During desert trials a foil cover hangs over the solar panels on each side of the rover. Someone in gloves lifts it off before flight, without tools. Design the hook it hangs on: three a side, twelve a year.

The hook stands on a 3 mm aluminium frame with an M3 thread through it. A 0.3 mm film lies on the frame, with a 6.4 mm hole round the hook. The cover is 0.5 mm thick at its hem, lies on that film, and has round eyes of 13 mm. Each cover is 296 × 164, hangs loose below its eyes and weighs about 40 g, and wind tugs at it. The eye must slip on and off easily, yet not blow off, and the hook mustn't cut the foil.

A headed stud does this in still air with no moving part; wind asks for a washer as well. It is turned from acetal bar, which is smooth and soft against the foil.

The neck is 6 across, so it passes the film's 6.4 hole, and 3 long. Film and cover take 0.8 of that, which leaves 2.2: 1.5 for the washer and 0.7 for a crooked or creased hem. The head is 10 across: the 13 eye goes over it with 1.5 to spare all round. Once the cover drops, the eye's upper edge rests on the neck and the head stands 2 above it as the hook. A 0.8 chamfer on the head's rim guides the eye on.

The stud alone doesn't hold the cover in wind. Only the cover's weight, 0.39 N, keeps the eyes down, and once they rise by 2 they can pass the heads. A gust of 4 m/s that gets under the cover presses with 0.5 × 1.2 × 4² = 9.6 Pa, which is 0.47 N on its 0.049 m². So each stud gets a soft silicone washer, bore 6, outside 22 and 1.5 thick, stretched over the head once the cover hangs. It fits in the neck's spare 2.2 and shuts the whole eye, whose lower edge hangs 13 - 3 = 10 below the stud's axis, while the washer reaches 11. Gloved fingers can pull it off, and it leaves the rover with the cover before flight. The washers are punched from silicone sheet, twelve a year like the studs; the program draws the stud alone.

An M3 × 8 button screw goes through a 3.4 bore. The stud is 4.4 high, so 3.6 of screw remains, which fills the frame's 3 mm of thread. The neck's wall round the bore is 1.3, ample for a 40 g cover.

CAD program (OpenSCAD, mm):

```openscad
// Blanket stud.

$fn = 96;

STUD_D = 10;
STUD_NECK = [6, 3];  // takes film, cover and a silicone washer 6 x 22 x 1.5, which keeps the eye on in wind
STUD_H = 4.4;
STUD_CHAMFER = 0.8;
CLEAR = 3.4;  // clearance hole for M3

module stud() {
    rotate_extrude()
        polygon([
            [CLEAR / 2, 0],
            [STUD_NECK[0] / 2, 0],
            [STUD_NECK[0] / 2, STUD_NECK[1]],
            [STUD_D / 2, STUD_NECK[1]],
            [STUD_D / 2, STUD_H - STUD_CHAMFER],
            [STUD_D / 2 - STUD_CHAMFER, STUD_H],
            [CLEAR / 2, STUD_H]
        ]);
}

stud();
```
